- Holds the motor that drives a dispensing robot's long belt axis. 250 a year, indoors under a cover.
- Datum: the motor's axis at its mounting face; x right, y back toward the motor, z up.
- Motor: flange 5 mm thick with four 4.5 mm holes on a 47.14 mm square; pilot 38.1 mm, 1.6 mm high.
- Belt: 9 mm wide, its middle at y -10, the loop 13.4 mm high. It leaves to the left. The pulley is 16 mm across and goes in with the motor.
- End plate: face at x -30, with M4 clearance holes at y -4, z -14.9 and 15.1.
- Work plate: top at z -31.9, with M4 clearance holes at x -12 and 12, y -4.
- Belt pull on the shaft: 120 N to the left, up to 220 N when the axis stalls at the motor's end. Tension is set at the other end.
- Room: 30 mm to the right of the axis, 38 mm above it.

The belt pulls the shaft sideways, so I tie the bracket to both neighbours: two screws into its left edge and two into its foot. It is one 59 x 62 mm piece milled from 6061-T6 plate.

At 8 mm thick, M4 threads in the edges keep 2 mm of metal on each side. The motor's flange has plain holes, so the four M4 threads are in the bracket.

The belt's rear edge runs 5.5 mm in front of the motor's face, which is inside the plate's thickness. A slot 18 mm high therefore opens the left edge and leaves 2.3 mm above and below the belt. The arms beside it are 21 and 23 mm high, and each takes one end-plate screw.

The 38.2 mm bore centres the motor's pilot and lets the pulley through. A 0.3 mm chamfer leads the pilot in. Nothing is slotted for adjustment, since tension is set elsewhere.

The part in OpenSCAD (millimetres):

```openscad
// X motor bracket. NEMA 23 face; the belt leaves through the slot. Origin: the motor's axis on its face.

$fn = 96;
eps = 0.01;

M4 = 4;
M4_PITCH = 0.7;
LEAD_IN = 0.3;                   // at every bore that takes a motor
PILOT_PLAY = 0.1;
PULLEY_R = 6.1;
PAD_T = 4;
CLAMP_FACE = PULLEY_R + PAD_T;   // from the middle of the belt's loop up to the underside of the carriage that it pulls
MGN15_BLOCK_H = 16;
NEMA23_HOLES = 47.14;
NEMA23_PILOT = 38.1;
X_SEAT = 26;
X_END = 326;
X_END_T = 12;
CARRIAGE_Z = X_SEAT + MGN15_BLOCK_H;
X_BELT_Z = CARRIAGE_Z - CLAMP_FACE;
X_MOTOR_X = 368;
BRACKET_T = 8;
BRACKET_L = 59;
BRACKET_H = 62;
BRACKET_GAP = 18;
BRACKET_SCREWS_Z = [17, 47];
BRACKET_BOLTS_X = [356, 380];

// Rotations that point z along an axis
DOWN = [180, 0, 0];
LEFT = [0, -90, 0];
BACK = [-90, 0, 0];

left = X_END + X_END_T - X_MOTOR_X;
bottom = -X_BELT_Z;

function pair(spacing, middle = 0) = [middle - spacing / 2, middle + spacing / 2];

// Holes that start at points, on a face that looks along axis.
module holes(d, depth, points, axis) {
    for (p = points)
        translate(p) rotate(axis)
            translate([0, 0, -depth]) cylinder(d = d, h = depth + eps);
}

// Blind threads, drilled three pitches deeper.
module tapped(size, pitch, depth, points, axis) {
    holes(size, depth, points, axis);
    holes(size - pitch, depth + 3 * pitch, points, axis);
}

// The chamfer at the mouth of a bore.
module lead_in(d, point, axis) {
    translate(point) rotate(axis)
        translate([0, 0, -LEAD_IN - eps])
            cylinder(r1 = d / 2 - eps, r2 = d / 2 + LEAD_IN + eps, h = LEAD_IN + 2 * eps);
}

difference() {
    translate([left, -BRACKET_T, bottom]) cube([BRACKET_L, BRACKET_T, BRACKET_H]);

    holes(NEMA23_PILOT + PILOT_PLAY, BRACKET_T + eps, [[0, 0, 0]], BACK);
    lead_in(NEMA23_PILOT + PILOT_PLAY, [0, 0, 0], BACK);

    // Belt slot
    translate([left - eps, -BRACKET_T - eps, -BRACKET_GAP / 2])
        cube([-left + eps, BRACKET_T + 2 * eps, BRACKET_GAP]);

    // Motor screws
    holes(M4, BRACKET_T + eps,
          [for (x = pair(NEMA23_HOLES), z = pair(NEMA23_HOLES)) [x, 0, z]], BACK);

    tapped(M4, M4_PITCH, 10,
           [for (z = BRACKET_SCREWS_Z) [left, -BRACKET_T / 2, bottom + z]], LEFT);
    tapped(M4, M4_PITCH, 9.5,
           [for (x = BRACKET_BOLTS_X) [x - X_MOTOR_X, -BRACKET_T / 2, bottom]], DOWN);
}
```
